A robot's elbow is driven by a gear motor that lies across the hollow upper arm. The motor needs a mounting plate, let into the arm's side wall.
- Origin: motor shaft at its mounting face; x towards the elbow, z outward. The wall's outer face is at z 3.
- Motor: 22 mm pilot, four M3 on a 28 mm circle at 45°.
- Arm: M4 inserts at (-16, ±18) and (36, ±8). The plate slides 1 mm each way in x.
- Keep clear of 4 mm cover inserts at (-28, ±14) and (11, ±25.5).
- The wall is flat for 24 mm either side of the x axis.
- A bearing bridge, reaching x ±30, is held by four M3 screws at (±25, ±4.5).
- A pulley 28 mm across starts at z 3.5.
- Peak belt pull 373 N; about 50 °C.
- Yearly need: 100.

The outline follows the screws around it. Behind the shaft the plate is 46 mm wide, to reach the rear arm screws. Further back it narrows to a tail of 20 mm, which supports the bridge's foot and passes between the cover inserts at y ±14. Towards the elbow it tapers to 28 mm, which clears the other two inserts and still surrounds the front screws.

It is laser-cut from 3 mm aluminium 5052-H32, so its outer face lies flush with the wall. Only 0.5 mm is then left under the pulley, which overhangs the motor screws; these are countersunk, because any raised head would rub.

Slots of 6.5 x 4.5 mm let the plate slide 1 mm each way. The bridge is screwed into tapped holes in the plate, so it travels with the motor and keeps supporting the shaft against the 373 N pull.

The part in build123d (millimetres):

```python
"""Elbow motor plate."""

import math
from collections import namedtuple
from build123d import *

CUT_PLAY = 0.3
Motor = namedtuple("Motor", "frame length head_d head_l pilot pcd screw shaft reach key brake_d", defaults=(0, 0))
ELBOW_MOTOR = Motor(42.3, 38, 36, 35, 22, 28, 3, 8, 26, key=3, brake_d=32)  # NEMA 17, 26.9:1


def ring(pcd, angles, x=0):
    return [(x + pcd / 2 * math.cos(math.radians(a)), pcd / 2 * math.sin(math.radians(a))) for a in angles]


def pair(x, z):
    return [(x, z), (x, -z)]


FOUR = range(45, 360, 90)
BRIDGE_L = 60
BRIDGE_SCREWS = pair(-25, 4.5) + pair(25, 4.5)
PLATE_T = 3
ARM_TRAVEL = 1
ELBOW_PLATE_SCREWS = pair(-16, 18) + pair(36, 8)  # from the motor's axis
CUT = Mode.SUBTRACT


def on_face(place, points, z, way=1):
    return [place * Pos(x, y, z) * Rot(90 - 90 * way, 0, 0) for x, y in points]


ORIGIN = Location()
HEADS = {  # across, high, key
    "ISO4762": {2: (3.8, 2, 1.5), 2.5: (4.5, 2.5, 2), 3: (5.5, 3, 2.5), 4: (7, 4, 3), 5: (8.5, 5, 4)},
    "ISO7380": {3: (5.7, 1.65, 2)},
    "ISO7380-2": {4: (9.4, 2.2, 2.5)},
    "ISO10642": {3: (6.72, 1.86, 2), 4: (8.96, 2.48, 2.5), 5: (11.2, 3.1, 3)},
    "ISO4026": {3: (3, 0, 1.5)},
}
CAP, BUTTON, FLANGED, SUNK, GRUB = HEADS
CLEAR = {2: 2.4, 2.5: 2.9, 3: 3.4, 4: 4.5, 5: 5.5}


def outline(corners):
    """A polygon of (x, y) or (x, y, corner radius)."""
    with BuildSketch() as sketch:
        points = [c[:2] for c in corners]
        turn = sum(a[0] * b[1] - a[1] * b[0] for a, b in zip(points, points[1:] + points[:1]))
        Polygon(*(points if turn > 0 else points[::-1]), align=None)
        for corner in corners:
            if len(corner) > 2:
                fillet(sketch.vertices().sort_by_distance((*corner[:2], 0))[0], corner[2])
    return sketch.sketch


def discs(points, d):
    with BuildSketch() as sketch:
        with Locations(*points):
            Circle(d / 2)
    return sketch.sketch


def slots(points, length, width, angle=0):
    with BuildSketch() as sketch:
        with Locations(*points):
            SlotOverall(length, width, rotation=angle)
    return sketch.sketch


def layer(sketch, z0, z1, mode=Mode.ADD):
    extrude(Plane.XY.offset(z0) * sketch, z1 - z0, dir=(0, 0, 1), mode=mode)


def countersinks(places, d, depth):
    with Locations(*places):
        CounterSinkHole(CLEAR[d] / 2, HEADS[SUNK][d][0] / 2, depth, 90)


def elbow_plate_outline(play=0, travel=0):
    tail, rear, front = -BRIDGE_L / 2 - play - travel, -22 - play - travel, 43 + play + travel
    side = [(tail, 10 + play, 2), (rear, 10 + play, 1.5), (rear, 23 + play, 2), (-8, 23 + play, 5), (8, 17 + play, 5), (front, 14 + play, 2)]
    return side + [(x, -y, r) for x, y, r in side[::-1]]


corners = elbow_plate_outline()
motor = ELBOW_MOTOR
slot_places = ELBOW_PLATE_SCREWS
slot_d = 4
travel = ARM_TRAVEL
slot_angle = 0
bridged = True

with BuildPart() as part:
    layer(outline(corners), 0, PLATE_T)
    layer(discs([(0, 0)], motor.pilot + CUT_PLAY), 0, PLATE_T, CUT)
    layer(discs(ring(motor.pcd, FOUR), CLEAR[motor.screw]), 0, PLATE_T, CUT)
    layer(slots(slot_places, CLEAR[slot_d] + 2 * travel, CLEAR[slot_d], slot_angle), 0, PLATE_T, CUT)
    if bridged:
        countersinks(on_face(ORIGIN, ring(motor.pcd, FOUR), PLATE_T), motor.screw, PLATE_T)
        layer(discs(BRIDGE_SCREWS, 3), 0, PLATE_T, CUT)

result = part.part
```
